Closing the rear of a servo motor's housing (102 mm bore, sealed by an O-ring of 99 x 1.5 mm), this shield carries a floating 47 x 14 mm bearing, from 10 mm in front of the joint face to 4 mm behind it, under 340 N radially, 130 N from a wave spring in 2 mm of room, and about 100 C. Seen from the shaft end, x right and y up, it takes M4 screws at (±51.5, 30.8) and (±27.5, -47.8), a dowel at (18.7, -51.8), an M4 earth screw at (-28, -28), and M3 screws at (0, ±33.5) for an encoder carrier with a 55 mm centring fit, seated like the earth lug 6.5 mm behind the joint. A 9 x 30 mm socket at (-36, 0), a 10 mm grommet at (30.9, -17.9) and an 18 mm shaft pass through; a cover sits 5.4 mm behind the joint, over a 1 mm gasket, on M3 screws at (±50.3, 17.3) and (±50.3, -25.3), the winding, whose resin ends 5.6 mm in front of the joint, leaves a 58 mm bore, and 6,000 are needed a year.

So many bosses and openings on one plate suit a die casting, in A380. Spigot and bearing seat are then turned from the front in one chucking, so they share an axis; the encoder's pilot and the bosses are finished from the rear.

The bearing hub, 55 mm outside, reaches forward into the winding's bore, which saves length. Its rear end is the encoder's pilot. A 3 mm web with four ribs joins hub and rim, and the windows for socket and grommet are cast in it.

The bearing must slide, and hot aluminium grows away from it. A 49.4 mm groove at mid-width therefore takes an O-ring of 1.5 mm cord, which the ring squeezes by 20%; it keeps the bearing from turning, but centres it only under a light load: 340 N press it onto the seat, about 0.03 mm off the axis when hot. Bosses on both sides of the web give the encoder and earth screws 9.5 mm of metal. Stops 0.8 mm high round the cover's screws set the gasket's squeeze, and four lips locate the cover.

The model, in CadQuery:

```python
"""End shield. z = 0 is its joint face, and z points to the shaft end.

Stations (..._AT) are measured from the motor's mounting face, 140 mm in front of the joint.
"""

import math
import cadquery as cq

FRAME = 113.7
HALF = FRAME / 2
FLANGE_T = 12.2
HOUSING_L = 127.8
SHIELD_T = 4.6
GASKET_GAP = 0.8
STOP_D = 5.6
SHIELD_AT = -FLANGE_T - HOUSING_L
STOCK = 0.5  # cast on where a face is machined
LEAD_IN = 0.6
BLEND, SMALL_BLEND = 0.8, 0.5  # at the roots of cast ribs and bosses
SEAT_D, SPIGOT_D, SPIGOT_L = 102, 101.97, 5  # the housing's bore, and the spigots in it
GROOVE_D = 99.7
GROOVE_W = 2.15
GROOVE_FROM = 1.3
DOWEL_D = 4
DOWEL_FIT = 0.02
DOWEL_XY = (18.7, -51.8)
CLEARANCE = {3: 3.4, 4: 4.5}
RING_BORE = 95.5
WEB_T = 3
FLANGE_SCREW_XY = (30.8, 51.5)
CHANNEL, CHANNEL_R, DECK_HALF, DECK_EDGE = 36, 9, 35.5, 2.5
LUG_TO = 36.6
RIM_PROUD = 0.6
SHIELD_HUB_D, SHIELD_FLOOR_T, SHIELD_HOLE = 55, 3, 20
CREEP_GROOVE_D = 49.4  # its O-ring, squeezed by 20%, keeps the floating bearing from turning in its seat
SHIELD_SCREW_TOP = FLANGE_SCREW_XY[::-1]
SHIELD_SCREW_BOTTOM = (27.5, -47.8)
SHIELD_BOSS_D, SHIELD_BOSS_H, SHIELD_BOSS_BACK = 9, 1.9, 3
ENCODER_SCREW_R = 33.5
EARTH_XY = (-28, -28)
LIP_L, LIP_W, LIP_H, LIP_PLAY = 9, 2.2, 2.4, 0.5
SWITCH_GROMMET = (10, 7, WEB_T)
COVER_WALL = 3
DECK_T = 3.5
COVER_SCREWS = [(side * 50.3, y) for side in (1, -1) for y in (17.3, -25.3)]
SWITCH_ANGLE = -30
SWITCH_LEAD_R = 33.5
REAR_BEARING, REAR_BEARING_AT = (20, 47, 14, 28.6, 7.9), -144  # 6204, at its rear face
JOURNAL_FIT = 0.01  # the seat's play round the bearing, on the radius
SPRING_ROOM = 2
PHASE_SOCKET = (9, 30, 13)
PHASE_R = 36


def polar(r, degrees):
    return r * math.cos(math.radians(degrees)), r * math.sin(math.radians(degrees))


def both_sides(corners):
    """A right half, listed from the top down, with its mirror image."""
    return corners + [(-x, *rest) for x, *rest in reversed(corners)]


def all_round(corners):
    """An upper right quarter, listed from the top down, mirrored to a whole outline."""
    return both_sides(corners + [(x, -y, *rest) for x, y, *rest in reversed(corners)])


def outline(corners):
    """A sketch through corners (x, y), or (x, y, radius) where they are rounded."""
    points = [cq.Vector(corner[0], corner[1], 0) for corner in corners]
    sketch = cq.Sketch().face(cq.Wire.makePolygon(points, close=True))
    for x, y, radius in [corner for corner in corners if len(corner) > 2]:
        sketch = sketch.reset().vertices(cq.selectors.NearestToPointSelector((x, y, 0))).fillet(radius)
    return sketch.reset()


def turned(corners):
    """The body that a half section (radius, z) sweeps about z."""
    return cq.Workplane("XZ").placeSketch(outline(corners)).revolve(360, (0, 0, 0), (0, 1, 0))


def join_blended(body, added, radius):
    """The union of both, with a fillet along the edges where they meet."""
    joined = body.union(added)
    old = cq.Compound.makeCompound(body.edges().vals() + added.edges().vals())

    def is_root(edge):
        return cq.Vertex.makeVertex(*edge.positionAt(0.5).toTuple()).distance(old) > 1e-3

    return joined.edges().filter(is_root).fillet(radius)


def spigot_profile(face, way):
    """From a joint face over the spigot with its O-ring groove to the spigot's end; way is 1 or -1 along z."""
    steps = [(SPIGOT_D, 0), (SPIGOT_D, GROOVE_FROM), (GROOVE_D, GROOVE_FROM), (GROOVE_D, GROOVE_FROM + GROOVE_W),
             (SPIGOT_D, GROOVE_FROM + GROOVE_W), (SPIGOT_D, SPIGOT_L - LEAD_IN), (SPIGOT_D - 2 * LEAD_IN, SPIGOT_L)]
    return [(d / 2, face + way * z) for d, z in steps]


SHIELD_SCREWS = both_sides([SHIELD_SCREW_TOP, SHIELD_SCREW_BOTTOM])
ENCODER_SCREWS = [(0, ENCODER_SCREW_R), (0, -ENCODER_SCREW_R)]
GROMMET_XY = polar(SWITCH_LEAD_R + 2.2, SWITCH_ANGLE)
SWEEP = FRAME * 0.75  # a radius beyond every corner
RIM_OUTLINE = all_round([(DECK_HALF + RIM_PROUD, HALF, DECK_EDGE), (CHANNEL + RIM_PROUD, CHANNEL + RIM_PROUD, CHANNEL_R), (HALF, LUG_TO + RIM_PROUD, 1.2)])
SHIELD_HUB_TOP = REAR_BEARING_AT + REAR_BEARING[2] - SHIELD_AT + LEAD_IN
SHIELD_FLOOR = REAR_BEARING_AT - SPRING_ROOM - SHIELD_AT
SHIELD_HUB_END = SHIELD_FLOOR - SHIELD_FLOOR_T
SHIELD_BOSS_TOP = -SHIELD_T - SHIELD_BOSS_H
SHIELD_WEB = WEB_T - SHIELD_T
BOSS_FACE_R = 46
CREEP_RING_AT = REAR_BEARING_AT + REAR_BEARING[2] / 2


def shield_casting():
    """Its joint face with the housing is z = 0."""
    hub, seat, hole, inside = SHIELD_HUB_D / 2, REAR_BEARING[1] / 2 - STOCK, SHIELD_HOLE / 2, RING_BORE / 2 - 0.5
    top, end, floor, spigot = SHIELD_HUB_TOP + STOCK, SHIELD_HUB_END, SHIELD_FLOOR + STOCK, SPIGOT_L + STOCK
    casting = (
        cq.Workplane("XY", origin=(0, 0, STOCK))
        .placeSketch(outline(RIM_OUTLINE))
        .extrude(-SHIELD_T - STOCK, taper=2.2)
        .cut(cq.Workplane("XY").circle(SEAT_D / 2 - 1).extrude(2 * SHIELD_T, both=True))
    )
    # Spigot, web and bearing hub
    casting = casting.union(
        turned([(SPIGOT_D / 2 + 0.7, -SHIELD_T), (SPIGOT_D / 2 + 0.7, STOCK), (SPIGOT_D / 2 + 0.3, spigot), (inside + 0.3, spigot),
                (inside - 0.3, SHIELD_WEB, 1.5), (hub + 0.6, SHIELD_WEB, 1.5), (hub - 0.1, top), (seat + 0.2, top), (seat - 0.5, floor, 0.8),
                (hole + 0.4, floor), (hole, end), (hub + 0.3, end), (hub + 0.7, -SHIELD_T, 0.8)]))
    ribs = (
        cq.Workplane("XY", origin=(0, 0, SHIELD_WEB - 0.5))
        .polarArray((hub + inside) / 2, 45, 360, 4)
        .rect(inside - hub + 4, 3.6)
        .extrude(SHIELD_BOSS_BACK - 0.5 - SHIELD_WEB, taper=4.5)
    )
    casting = join_blended(casting, ribs, BLEND)
    # Bosses for the encoder and the earth lug, on both sides of the web
    for start, height in ((SHIELD_WEB - 0.5, SHIELD_BOSS_BACK + 0.5 - SHIELD_WEB), (0.5 - SHIELD_T, -SHIELD_BOSS_H - STOCK - 0.5)):
        bosses = (
            cq.Workplane("XY", origin=(0, 0, start))
            .pushPoints([*ENCODER_SCREWS, EARTH_XY])
            .circle(SHIELD_BOSS_D / 2)
            .extrude(height, taper=5)
        )
        casting = join_blended(casting, bosses, SMALL_BLEND)
    # Four lips locate the cover
    under = cq.Workplane("XY", origin=(0, 0, -SHIELD_T))
    places = [
        cq.Location((*polar(HALF - wall - LIP_PLAY - LIP_W / 2, angle), 0), (0, 0, 1), angle)
        for angle, wall in ((0, COVER_WALL + 0.4), (90, DECK_T), (180, COVER_WALL + 0.4), (270, COVER_WALL))
    ]
    lips = cq.Sketch().push(places).rect(LIP_W, LIP_L).reset().vertices().fillet(0.9).reset()

    def is_lip_root(edge):
        center = edge.Center()
        return abs(center.z + SHIELD_T) < 1e-3 and SEAT_D / 2 - 1 < math.hypot(center.x, center.y) < HALF - COVER_WALL

    casting = (
        casting.union(under.placeSketch(lips).extrude(-LIP_H, taper=8))
        .edges().filter(is_lip_root).fillet(SMALL_BLEND)
    )
    # Stops, on which the cover is screwed down
    casting = casting.union(under.pushPoints(COVER_SCREWS).circle(STOP_D / 2).extrude(-GASKET_GAP, taper=8))
    # Windows for the phase socket and the thermal switch's lead
    windows = (
        cq.Sketch()
        .push([(-PHASE_R, 0)]).rect(PHASE_SOCKET[0] + 2, PHASE_SOCKET[1] + 2)
        .reset().vertices().fillet(1.5)
        .reset().push([GROMMET_XY]).circle(SWITCH_GROMMET[0] / 2)
        .reset()
    )
    return casting.cut(under.placeSketch(windows).extrude(WEB_T, taper=-6))


seat, pilot, inside = REAR_BEARING[1] / 2 + JOURNAL_FIT, SHIELD_HUB_D / 2, RING_BORE / 2 - 3
below = SHIELD_HUB_END - 1
# Turned: joint face, spigot, the floating bearing's seat, the encoder's pilot and the bosses' tops
shield = shield_casting().intersect(
    turned([(SWEEP, 0), *spigot_profile(0, 1), (inside, SPIGOT_L), (inside, SHIELD_HUB_TOP), (seat + LEAD_IN, SHIELD_HUB_TOP),
            (seat, SHIELD_HUB_TOP - LEAD_IN), (seat, SHIELD_FLOOR), (1, SHIELD_FLOOR), (1, below), (pilot - LEAD_IN - 1, below),
            (pilot, SHIELD_HUB_END + LEAD_IN), (pilot, SHIELD_BOSS_TOP), (BOSS_FACE_R, SHIELD_BOSS_TOP), (BOSS_FACE_R, below),
            (SWEEP, below)]))
shield = shield.cut(
    cq.Workplane("XY", origin=(0, 0, CREEP_RING_AT - SHIELD_AT)).circle(CREEP_GROOVE_D / 2).extrude(GROOVE_W / 2, both=True))
for places, d in ((SHIELD_SCREWS, CLEARANCE[4]), (COVER_SCREWS + ENCODER_SCREWS, 3), ([EARTH_XY], 4), ([DOWEL_XY], DOWEL_D - DOWEL_FIT)):
    shield = shield.cut(cq.Workplane("XY").pushPoints(places).circle(d / 2).extrude(4 * SHIELD_T, both=True))

result = shield
```
